A rigid housing in a mains connector holds three crimped spring contacts. This part shuts its rear before soft PVC is shot round it at up to 20 MPa; no melt may reach the springs.

Depths run from the connector's face, heights from mid height.

- Housing rear: 20.8 x 13.4 mm, at 22 mm, its upper corners chamfered by 4 mm, its lower ones rounded to 1.9 mm.
- Pockets at x ±7, z -2 and x 0, z 2. Mouths are 4.46 mm wide and reach 4.43 mm to the crimp's side of the pole and 2.78 mm to the other, narrowing forward by 0.6° a side. Their corners are rounded to 2.18 mm on the crimp's side and 1.48 mm on the other.
- Contacts' springs end at 16 mm and must be stopped there against a 17 N push.
- Crimps end at 20.4 mm. The 1.9 mm cores leave 3.5 mm from each pole, upward on the outer two, downward on the middle one.
- Four tunnels, 1.8 mm wide, 3.2 to 5 mm from mid height, at x ±4.5 above and ±2.5 below, open outward ahead of 14 mm.
- It goes on after crimping, without tools.
- Self-extinguishing; 500,000 a year.

Since the cores are already crimped, they cannot be threaded through holes. The 1.2 mm plate has notches open at its edge instead, about 2.5 mm wide where they run out into the hooks' bays and 1.7 mm at the seat, where they pinch the 1.9 mm insulation shut.

Three plugs fill the pocket mouths with 0.03 mm of play a side. They run 5.9 mm in, to 16.1 mm, and so stop the contacts after 0.1 mm. Beside them, room is left for the crimps. A 2 mm hollow, 5.5 mm deep, cores out each plug and gives the PVC behind it a key.

Four hooks snap into the tunnels. An arm 1 mm thick and 8 mm long with a 0.4 mm barb strains by 1.5 x 1 x 0.4 / 8² = 0.9%, which PBT-GF30 V0 bears once. Bays in the plate behind the barbs let the mould form them without slides, so the cap is injection moulded with a straight pull.

The model, in CadQuery:

```python
"""Cap."""

from math import radians, tan
import cadquery as cq

CORE_DRAFT = 0.6
POLE_PITCH, EARTH_OFFSET = 14, 4
C13_POLES = {"Line": (POLE_PITCH / 2, -EARTH_OFFSET / 2), "Neutral": (-POLE_PITCH / 2, -EARTH_OFFSET / 2), "Earth": (0, EARTH_OFFSET / 2)}
NOSE_W = 23
NOSE_H = 15.6
SKIN = 1.1  # PVC over the housing; the face gets as much so that it fills
SLOT_H = 4.4
HOUSING_END, HOUSING_CHAMFER, HOUSING_R = 22, 4, 1.9
POCKET_Y, POCKET_W, POCKET_LOW, POCKET_HIGH = 5, 4.1, -4.25, 2.6
POCKET_LOW_R, POCKET_HIGH_R = 2, 1.3  # the arched walls bear 20 MPa of melt
TUNNEL_HIGH = 5
CATCH_Y = 14
FLUTE_R = 0.4
CAP_T, PLUG_L, PLUG_LOW, PLUG_PLAY, PLUG_LEAD, SEAL_L = 1.2, 5.9, -1.7, 0.03, 0.3, 1.5
NOTCH_W, NOTCH_MOUTH, HOLLOW_D, HOLLOW_Z, HOLLOW_L = 1.7, 3.4, 2, 0.4, 5.5
HOOK_X, HOOK_W, HOOK_T, HOOK_GAP, HOOK_BAY = (4.5, 2.5), 1.6, 1, 0.05, 3.8  # two above and two below
BARB_H, BARB_L, BARB_LAND = 0.4, 1.5, 0.3
CAP_END, BARB_Y, HOOK_TOP = HOUSING_END + CAP_T, CATCH_Y - HOOK_GAP, TUNNEL_HIGH - HOOK_GAP
HOOK_ROOT = HOOK_TOP - (HOUSING_END - BARB_Y) * tan(radians(CORE_DRAFT))
WIRE_DROP = 3.5


def across(y, z=0):
    """The workplane across an end at y: local x is x, local y is z, and it faces the front."""
    return cq.Workplane("XZ", origin=(0, y, z))


def sockets():
    """The contacts' places."""
    return [cq.Location((x, 0, z), (0, 180 if z < 0 else 0, 0)) for x, z in C13_POLES.values()]


def hooks():
    """The places of the cap's hooks; the lower two are upside down."""
    return [cq.Location((side * x, 0, 0), (0, turn, 0)) for x, turn in zip(HOOK_X, (0, 180)) for side in (1, -1)]


def placed(body, places):
    """A copy of the body at each place."""
    return cq.Workplane(obj=cq.Compound.makeCompound([body.val().moved(place) for place in places]))


def housing_plate():
    """The coupler's outline as a plate: two chamfers above, two radii below."""
    w, h = NOSE_W - 2 * SKIN, NOSE_H - 2 * SKIN
    return (
        across(HOUSING_END)
        .rect(w, h)
        .extrude(-CAP_T)
        .edges("|Y and >Z")
        .chamfer(HOUSING_CHAMFER)
        .edges("|Y and <Z")
        .fillet(HOUSING_R)
        .edges("|Y")
        .filter(lambda e: e.Center().z > 1)
        .fillet(HOUSING_R * 0.6)
    )


def plug(grow):
    """A plug with room for the crimp."""
    section = (
        cq.Sketch()
        .rect(POCKET_W + 2 * grow, POCKET_HIGH - POCKET_LOW + 2 * grow)
        .vertices("<Y")
        .fillet(POCKET_LOW_R + grow)
        .reset()
        .vertices(">Y")
        .fillet(POCKET_HIGH_R + grow)
        .reset()
    )
    room = (
        across(HOUSING_END - SEAL_L, PLUG_LOW - SLOT_H / 2)
        .rect(POCKET_W + 1, SLOT_H)
        .extrude(PLUG_L, taper=-CORE_DRAFT)
    )
    return (
        across(HOUSING_END, (POCKET_LOW + POCKET_HIGH) / 2)
        .placeSketch(section)
        .extrude(PLUG_L, taper=CORE_DRAFT)
        .faces("<Y")
        .edges()
        .chamfer(PLUG_LEAD)
        .cut(room)
    )


def hook():
    """An arm of the cap. It leans out by the draft, and its barb points up."""
    tip, crest = BARB_Y - BARB_L, TUNNEL_HIGH + BARB_H
    profile = (
        cq.Workplane("YZ")
        .polyline([(tip, 0), (HOUSING_END, 0), (HOUSING_END, HOOK_ROOT), (BARB_Y, HOOK_TOP), (BARB_Y, crest),
                   (BARB_Y - BARB_LAND, crest), (tip, HOOK_ROOT)])
        .close()
        .extrude(HOOK_W, both=True)
    )
    return (
        across(HOUSING_END, HOOK_ROOT)
        .rect(HOOK_W, 2 * HOOK_T)
        .extrude(HOUSING_END - tip, taper=CORE_DRAFT)
        .intersect(profile)
    )


def hook_bay():
    """The opening in the plate over a hook."""
    return (
        across(HOUSING_END, (HOOK_ROOT + NOSE_H) / 2)
        .rect(HOOK_BAY, NOSE_H - HOOK_ROOT)
        .extrude(-CAP_T)
        .edges("|Y")
        .fillet(FLUTE_R)
    )


def notch(low):
    """A wire's way in from the edge of the plate; it widens below low."""
    mouth = -(NOSE_H + EARTH_OFFSET) / 2
    return (
        across(CAP_END)
        .moveTo(NOTCH_MOUTH / 2, mouth)
        .lineTo(NOTCH_W / 2, low)
        .lineTo(NOTCH_W / 2, -WIRE_DROP)
        .threePointArc((0, -WIRE_DROP + NOTCH_W / 2), (-NOTCH_W / 2, -WIRE_DROP))
        .lineTo(-NOTCH_W / 2, low)
        .lineTo(-NOTCH_MOUTH / 2, mouth)
        .close()
        .extrude(CAP_T + SEAL_L)
    )


def cap_hollow():
    """It cores out a plug of the cap and keys the PVC behind it."""
    return across(CAP_END, HOLLOW_Z).circle(HOLLOW_D / 2).extrude(HOLLOW_L, taper=CORE_DRAFT)


def make_cap():
    spread = (HOUSING_END - POCKET_Y) * tan(radians(CORE_DRAFT)) - PLUG_PLAY
    return (
        housing_plate()
        .union(placed(plug(spread), sockets()))  # plugs: they shut the pockets, back their walls and stop the contacts
        .cut(placed(hook_bay(), hooks()))
        .cut(placed(notch(POCKET_LOW - spread), sockets()))
        .cut(placed(cap_hollow(), sockets()))
        .union(placed(hook(), hooks()))
    )


result = make_cap()
```
